A small sterile sample dish needs a cover that keeps dust out, lets air in and carries the next dish. Five million are needed a year, each used once. Sizes are from the dish's axis and the top of its rim.

The dish:
- Its rim is 36.8 mm outside and 35.0 mm inside, with a flat 0.5 mm wide at radius 17.7 to 18.2 mm. It stands 11 mm above the bench, and its wall narrows downward by 3° a side.
- Its foot, which must stand on the cover below without sliding off, is 35.65 mm outside, about 0.75 mm wide and 0.5 mm high.

The cover:
- 1 to 3 mm wider inside than the rim; 6 to 10.5 mm high.
- Lifts straight off with at most 0.1 N, from any rotation.
- Air opening of at least 20 mm², with no straight way down for dust.
- Clear view of at least 7.5 cm².
- In a stack, 5 mm of dish wall stays free for jaws.
- Bears 1.3 N for hours at 65 °C, and 5 N briefly.
- At most 2.1 g.

Jaw room decides the height. At 6 mm to the top of the panel, the skirt hangs 4.8 mm below the rim and leaves 6.2 mm of dish wall, or 5.6 mm above the stacking ring of the cover below.

The cover is injection moulded in clear medical polystyrene, with panel and skirt 0.9 mm thick and 3° of draft. It weighs 1.8 g and lies loose. The skirt is 38.1 mm inside at the ceiling, 1.3 mm wider than the rim.

Three lugs 0.3 mm high hold the ceiling off the rim and open about 32 mm², when centred, to air from below. They run 2.8 mm inward, so they still cross the whole rim when the cover sits 0.67 mm off centre. Together they bear on 1.3 mm²: 1.0 MPa under the lasting load.

On top, a ring 0.6 mm high and 36.2 mm inside holds the next foot. Its inner flank opens to 37.2 mm, which catches a foot up to 0.78 mm off centre, more than the cover's own play.

The part in OpenSCAD (millimetres):

```openscad
// Lid. Z = 0 is the skirt's edge, 4.8 below the top of the dish's rim when the lid is on; Z points up.

$fn = 96;

WALL = 0.9;  // panel and skirt
DRAFT = 3;
FLANK = 10;  // draft on the stacking ring's outer flank and on the lugs
EASE = 0.2;  // radius of the free edges
ROOT = 0.3;  // radius at the root of the stacking ring
CORNER = WALL / 2;  // radius between skirt and ceiling
LID_D = 40.4;
LID_H = 6;  // from the skirt's edge to the top of the panel
SHOULDER = 0.5;  // radius between panel and skirt, outside
RING_BORE = 36.2;  // the stacking ring takes the foot of the next dish
RING_W = 1;
RING_H = 0.6;
LEAD_IN = 0.5;  // the ring's mouth widens by this a side, and the foot slides down into it
LUGS = 3;
LUG_L = 2.8;  // inward from the skirt
LUG_W = 1;
LUG_H = 0.3;  // the vent gap over the rim
SLOPE = tan(DRAFT);
LID_R = LID_D / 2;
CEILING = LID_H - WALL;
skirt = LID_R - WALL - CEILING * SLOPE;  // inner radius at the ceiling
eps = 0.01;

function unit(v) = v / norm(v);

// Arc of radius r that rounds the corner p between its neighbours a and b
function arc(a, p, b, r, fn = 32) =
    let (
        u = unit(a - p),
        v = unit(b - p),
        half = acos(u * v) / 2,
        c = p + unit(u + v) * r / sin(half),
        s = p + u * r / tan(half) - c,
        e = p + v * r / tan(half) - c,
        start = atan2(s.y, s.x),
        sweep = atan2(s.x * e.y - s.y * e.x, s * e),
        n = ceil(abs(sweep) * fn / 360)
    )
    [for (i = [0:n]) c + r * [cos(start + sweep * i / n), sin(start + sweep * i / n)]];

// Polygon from corners [x, y, radius]
module rounded_polygon(corners) {
    n = len(corners);
    xy = [for (c = corners) [c[0], c[1]]];
    polygon([
        for (i = [0:n - 1])
            each corners[i][2] == 0
                ? [xy[i]]
                : arc(xy[(i + n - 1) % n], xy[i], xy[(i + 1) % n], corners[i][2])
    ]);
}

// Panel, skirt and stacking ring
module shell() {
    ring = RING_BORE / 2;
    rotate_extrude($fn = 192)
        rounded_polygon([
            [0, CEILING, 0],
            [skirt, CEILING, CORNER],
            [LID_R - WALL, 0, EASE],
            [LID_R, 0, EASE],
            [LID_R - LID_H * SLOPE, LID_H, SHOULDER],
            [ring + RING_W, LID_H, ROOT],
            [ring + RING_W - RING_H * tan(FLANK), LID_H + RING_H, EASE],
            [ring + LEAD_IN, LID_H + RING_H, EASE],
            [ring, LID_H, ROOT],
            [0, LID_H, 0]
        ]);
}

// Vent lug; its outer end runs into the skirt
module lug() {
    hull()
        for (x = [skirt - LUG_L + LUG_W / 2, skirt])
            translate([x, 0, CEILING - LUG_H])
                cylinder(
                    h = LUG_H + eps,
                    r1 = LUG_W / 2 - LUG_H * tan(FLANK),
                    r2 = LUG_W / 2 + eps * tan(FLANK)
                );
}

union() {
    shell();
    for (i = [0:LUGS - 1])
        rotate([0, 0, i * 360 / LUGS])
            lug();
}
```
